This cover closes the right wheel bay of a floor robot against dust, and caps, stops and anchors the sprung wheel arm. Sizes are in mm from the robot's centre (x right, y rearward) and the floor.

The bay's rim is at z 34, x 106 to 146.5, y -53.8 to 58, with screw bosses for 2.9 mm screws at (127, -57.4), (115, 61.6) and (138, 61.6). The arm pivots at y -35.8, z 34, on a 28 mm sleeve in the inner wall and a 6 mm stub in the outer. Its back must stop at z 54.2, and its 2 mm upright lug, at x 142.5 and y -46 to -32.8, after a drop of 25.5°. The hood is lowered over the lug's flag, which stands at x 133.6 to 141.5, y -45.5 to -39.3, z 61.9 to 64.8, and swings back into the light gate as the wheel drops. The 68 x 16 tyre is centred at (118, 20, 34). A spring pulls forward with 10 N at (142.5, 50.6, 66). A 6 x 10 x 14 light gate stands at (135.6, -27). The deck above starts at z 71.5, with a 4 mm hole at (142.5, 54). Yearly need: 50,000.

One PC-ABS moulding can do all these jobs except keep out fine dust, so the arm needs no separate caps or brackets. The 2 mm roof has its inside at z 54.2, where the arm's back lands. The tyre stands higher, so an arch of 35.5 mm radius rises over it with 1.5 mm of air, and ends 0.1 mm under the deck.

The lower halves of the pivot bores are in the bay's walls and the upper halves here, so the arm drops in from above. The lug passes through a slot in the roof, whose rear end stops it at 25.5°. This slot, 3 x 25 mm, the flag's opening beside it, 8 x 9 mm, and the mould's opening under the spring's eye, 5.5 x 5 mm, stay open, so the hood keeps off thrown dirt but lets some fine dust through. As drawn it therefore misses the need to close the bay against dust. A piece of soft 3 mm foam with a 28 mm slit must be pulled over the lug and its flag and stuck to the roof, where it covers the first two openings and clears the flag by 2.7 mm. A foam plug must be glued into the third.

The spring hooks into an eye on a 4 mm post. Standing free, the post would carry 10 N x 9.8 mm at its foot, from whose front the mould's opening takes 1.1 mm. That is about 22 MPa for years, and it would creep. Its top therefore enters the deck's hole, and a rib ties its foot to the roof. An opening in the roof lets the mould reach under the eye without a slide. A low collar holds the light gate.

CAD program (build123d, mm):

```python
"""Right wheel hood. Here x runs to the robot's left, so the brief's x values are negative."""

import math
from build123d import *

DRAFT, SHUT_OFF = 0.6, 3  # degrees on deep moulded walls, and on edges along which one half of a mould shuts on the other
COVE = 1  # radius of the inside corners between walls
CUT = Mode.SUBTRACT
LEFT = 1
WALL = 2
DECK_Z, DECK_TOP = 71.5, 74
PASS = 3.2
GATE_T = 6
GATE_H = 10
WHEEL_STAGES = ((0.5, 12, 48), (0.6, 12, 52), (0.8, 12, 42))  # 60.7 : 1


def centres(stages):
    """Each shaft's distance from the output shaft, the motor's last."""
    steps = [m * (a + b) / 2 for m, a, b in reversed(stages)]
    return [sum(steps[:k]) for k in range(len(steps) + 1)]


TRACK = 236
TYRE_D = 68
TYRE_W = 16
AXLE_Y, AXLE_Z = 20, TYRE_D / 2
ARM_L = centres(WHEEL_STAGES)[-1]
ARM_SHAFTS = [ARM_L - x for x in centres(WHEEL_STAGES)]  # from the pivot: axle, second gear, first gear, motor
PIVOT_Y = AXLE_Y - ARM_L
ARM_X = TRACK / 2 + TYRE_W / 2 + 2  # inboard face of the gearcase
ARM_DEPTH, ARM_DROP = 13.5, 25.5  # 25.5 degrees let the wheel down by 24
ARM_CIRCLES = ((0, 14.8), (ARM_SHAFTS[1], 18.8), (ARM_L, 20.2))
SLEEVE_R, STUB_R = 14, 3
LUG_H, LUG_FRONT, LUG_BACK = 32, -10.2, 3
LOOP_R, LOOP_HOLE, HOOK_PLAY = 2.3, 1.6, 0.2  # the eyes on the arm and on the hood; a hook that bears in one lies 0.2 off its middle
BAY = (106, 146.5, PIVOT_Y - 18, AXLE_Y + 38)
HOOD_Z = AXLE_Z + ARM_CIRCLES[-1][1]  # the roof on which the arm stops
HOOD_EARS = ((127, BAY[2] - 3.6), (115, BAY[3] + 3.6), (138, BAY[3] + 3.6))
WHEEL_SPRING = dict(wire=0.7, outer=6.5, active_coils=48.25, free_length=48, fitted_length=86, ends="hooks")
WHEEL_SPRING_X, WHEEL_SPRING_Y, WHEEL_SPRING_Z = ARM_X + ARM_DEPTH + WALL / 2, PIVOT_Y + HOOK_PLAY, AXLE_Z + LUG_H
ANCHOR_EYE_Y, ANCHOR_REACH, ANCHOR_D = WHEEL_SPRING_Y + WHEEL_SPRING["fitted_length"] + HOOK_PLAY, 3.4, 4
ANCHOR = (WHEEL_SPRING_X, ANCHOR_EYE_Y + ANCHOR_REACH)
LIFT_GATE_X = 135.6
LIFT_GATE_Y = PIVOT_Y + 13.8
LIFT_FLAG_X = LIFT_GATE_X - 2


def slope(degrees):
    return math.tan(math.radians(degrees))


def rectangle(x0, x1, y0, y1, r=0, grow=0):
    with BuildSketch() as sketch:
        with Locations(((x0 + x1) / 2, (y0 + y1) / 2)):
            Rectangle(abs(x1 - x0) + 2 * grow, abs(y1 - y0) + 2 * grow)
        if r:
            fillet(sketch.vertices(), r)
    return sketch.sketch


def outline(points, r=0):
    """A polygon; a point (x, y, "arc") is the middle of an arc between its neighbours."""
    with BuildSketch() as sketch:
        with BuildLine():
            for before, here, after in zip([points[-1], *points], points, [*points[1:], points[0]]):
                if len(here) == 3:
                    ThreePointArc(before, here[:2], after)
                elif len(after) == 2:
                    Line(here, after)
        make_face()
        if r:
            fillet(sketch.vertices(), r)
    return sketch.sketch


def prism(sketch, z0, z1, draft=DRAFT):
    """The sketch stands at z0 and runs to z1. It narrows on the way by the draft, or widens if that is negative."""
    [face] = sketch.faces()
    solid = Solid.extrude(Pos(0, 0, z0) * face, (0, 0, z1 - z0))
    walls = [f for f in solid.faces() if abs(f.normal_at().Z) < 0.5]
    return solid.draft(walls, Plane((0, 0, z0), z_dir=(0, 0, z1 - z0)), draft) if draft else solid


def cone(at, d, z0, z1, draft=DRAFT):
    plane, h = Plane((*at[:2], z0), (1, 0, 0), (0, 0, z1 - z0)), abs(z1 - z0)
    return Solid.make_cone(d / 2, d / 2 - h * slope(draft), h, plane) if draft else Solid.make_cylinder(d / 2, h, plane)


def axle(y, z, d, x0, x1):
    return Solid.make_cylinder(d / 2, x1 - x0, Plane((x0, y, z), z_dir=(1, 0, 0)))


def pad(sketches, z0, z1, draft=DRAFT, mode=Mode.ADD):
    add([prism(s, z0, z1, draft) for s in (sketches if isinstance(sketches, list) else [sketches])], mode=mode)


def pocket(sketches, z0, z1, draft=DRAFT):
    pad(sketches, z0, z1, draft, CUT)


def posts(points, d, z0, z1, draft=DRAFT):
    add([cone(p, d, z0, z1, draft) for p in points])


def holes(points, d, z0, z1, draft=0):
    add([cone(p, d, z0, z1, draft) for p in points], mode=CUT)


def cove(*points, r=COVE):
    """Rounds the corners that run nearest to these points."""
    fillet([edges().sort_by_distance(p)[0] for p in points], r)


def bay(side, grow=0):
    return rectangle(side * BAY[0], side * BAY[1], *BAY[2:], 4 + grow, grow)


def pivot_seats(side, play=0.3):
    """The two bores in which a wheel arm swings, half in the chassis and half in its hood."""
    return [axle(PIVOT_Y, AXLE_Z, 2 * r + play, *sorted((side * (x - 1), side * (x + 3)))) for r, x in ((SLEEVE_R, BAY[0]), (STUB_R, BAY[1] - WALL))]


def lift_gate_plan(side, grow):
    return rectangle(side * LIFT_GATE_X - GATE_T / 2, side * LIFT_GATE_X + GATE_T / 2, LIFT_GATE_Y - GATE_H, LIFT_GATE_Y, 0, grow)


def anchor_eye(side):
    r, neck = LOOP_R, ANCHOR_REACH - 1.5
    return Pos(side * WHEEL_SPRING_X, ANCHOR_EYE_Y) * outline([(r, 0), (1.2, neck), (-1.2, neck), (-r, 0), (0, -r, "arc")])


def anchor_window(side):
    """The way by which the mould reaches under the eye."""
    steel = prism(anchor_eye(side), WHEEL_SPRING_Z - 1, HOOD_Z + WALL, -SHUT_OFF)
    foot = Pos(0, 0, -HOOD_Z - WALL) * steel.faces().sort_by(Axis.Z)[0]
    return steel + prism(foot, HOOD_Z + WALL, AXLE_Z - 1, -DRAFT)


def make_wheel_hood_left():
    """Closes the wheel bay against dust, caps the arm's pivots, stops the arm both ways, anchors its spring and holds the wheel-drop gate."""
    top, drop = HOOD_Z + WALL, math.radians(ARM_DROP)
    stop = PIVOT_Y + (LUG_BACK + (top - AXLE_Z) * math.sin(drop)) / math.cos(drop)
    arch = lambda r, grow: axle(AXLE_Y, AXLE_Z, 2 * r, 100, 140) & prism(rectangle(BAY[0], ARM_X + 2, *BAY[2:], 0, grow), AXLE_Z, DECK_Z)
    vault = arch(TYRE_D / 2 + 1.5, -WALL).solid()
    with BuildPart() as hood:
        pad(bay(LEFT), AXLE_Z, top)
        add(arch(TYRE_D / 2 + 3.4, 0))
        pad([rectangle(x - 3.8, x + 3.8, y - 4, y + 4, 2.5) for x, y in HOOD_EARS], AXLE_Z, AXLE_Z + 2.4, 0)
        cove((ARM_X + 2, AXLE_Y, top))
        pocket(bay(LEFT, -WALL), AXLE_Z, HOOD_Z)
        cove((BAY[1] - WALL, AXLE_Y, HOOD_Z), r=0.8)  # it ends beside the place where the arm stops
        add(vault.fillet(COVE, vault.edges().filter_by(GeomType.ELLIPSE)), mode=CUT)
        add(pivot_seats(LEFT), mode=CUT)
        # the lug's slot, the way in for its flag, and the gate's seat
        front = PIVOT_Y + LUG_FRONT - 0.6
        pocket([rectangle(WHEEL_SPRING_X - WALL / 2 - 0.6, WHEEL_SPRING_X + WALL / 2 + 0.5, front, stop), rectangle(LIFT_FLAG_X - 0.6, WHEEL_SPRING_X, front, PIVOT_Y - 1.8)], top + 1, HOOD_Z - 1, 0)
        pad(lift_gate_plan(LEFT, 1.3), top, top + 2.8, 0)
        pocket(lift_gate_plan(LEFT, 0.1), top, top + 2.8, 0)
        # the spring's post: the deck holds its top and a rib its foot
        posts([ANCHOR], ANCHOR_D, WHEEL_SPRING_Z + 1, HOOD_Z, -DRAFT)
        posts([ANCHOR], ANCHOR_D, WHEEL_SPRING_Z + 1, DECK_TOP - 0.4)
        pad(Pos(*ANCHOR) * rectangle(-14, 0, -0.7, 0.7), top + 4.8, top - 1, -DRAFT)
        add(anchor_window(LEFT), mode=CUT)
        pad(anchor_eye(LEFT), WHEEL_SPRING_Z - 1, WHEEL_SPRING_Z + 1, 0)
        holes([(WHEEL_SPRING_X, ANCHOR_EYE_Y)], LOOP_HOLE, WHEEL_SPRING_Z - 1, WHEEL_SPRING_Z + 1)
        holes(HOOD_EARS, PASS, AXLE_Z, AXLE_Z + 3)
    return hood.part


with BuildPart() as hood:
    add(make_wheel_hood_left().mirror(Plane.YZ))

result = hood.part
```
